Two stub antennas for Wi-Fi and mobile data need a seat at the top of the robot's mast, under its cap.

The mast ends in two 30 mm square posts, one behind the other, 140 mm between axes, each with an M8 thread in its top. Take the front post's axis as datum. The antennas' cables come up through holes in the shelf below, 55 mm to the left and right of it, so the antennas belong there.

Each antenna weighs 30 g, stands 80 mm tall on a 20 mm base, and has an M10 stud 12 mm long with a 3 mm nut. The only load beyond that is a knock when the cap is lifted off. It would help if the part also tied the post tops together. We build 100 robots a year, with one of these in each.

All four fixing points lie in one plane, so a flat laser-cut plate does the job without a bend. I use 2 mm 5052 aluminium. The antennas weigh next to nothing, and this leaves 7 mm of the 12 mm stud spare beyond the 3 mm nut.

The plate is a T. Its stem is 30 mm wide and 170 long, covers both post tops and ties them together. Its crossbar is 140 by 30 mm, centred on the front post, and carries an antenna 55 mm to each side. The 30 mm width leaves 5 mm round each antenna's base.

Holes are 9 mm for the M8 screws, which lets the plate find both threads, and 10.4 mm for the M10 studs. All corners have a 5 mm radius, so the inner ones don't start a crack and the outer ones don't catch a cable.

CAD program (build123d, mm):

```python
"""Antenna plate. The origin lies on its underside, 15 mm behind the front post's axis; y points forward and z up."""

from build123d import *

SHEET = 2
FRAME_Y = -55
POST_PITCH = 140
PROFILE = 30
ANTENNAS, ANTENNA_STUD = [(-55, 15), (55, 15)], 10
CLEAR = {3: 3.4, 4: 4.5, 5: 5.5, 6: 6.6, 8: 9}
MAST_POST_YS = (FRAME_Y - POST_PITCH / 2, FRAME_Y + POST_PITCH / 2)

with BuildPart() as plate:
    with BuildSketch() as outline:
        with Locations((0, FRAME_Y)):
            Rectangle(PROFILE, POST_PITCH + PROFILE)
        with Locations(((ANTENNAS[0][0] + ANTENNAS[1][0]) / 2, MAST_POST_YS[1])):
            Rectangle(ANTENNAS[1][0] - ANTENNAS[0][0] + PROFILE, PROFILE)
        fillet(outline.vertices(), 5)
        for d, places in ((CLEAR[8], [(0, y) for y in MAST_POST_YS]), (ANTENNA_STUD + 0.4, ANTENNAS)):
            with Locations(*places):
                Circle(d / 2, mode=Mode.SUBTRACT)
    extrude(amount=SHEET)

result = plate.part
```
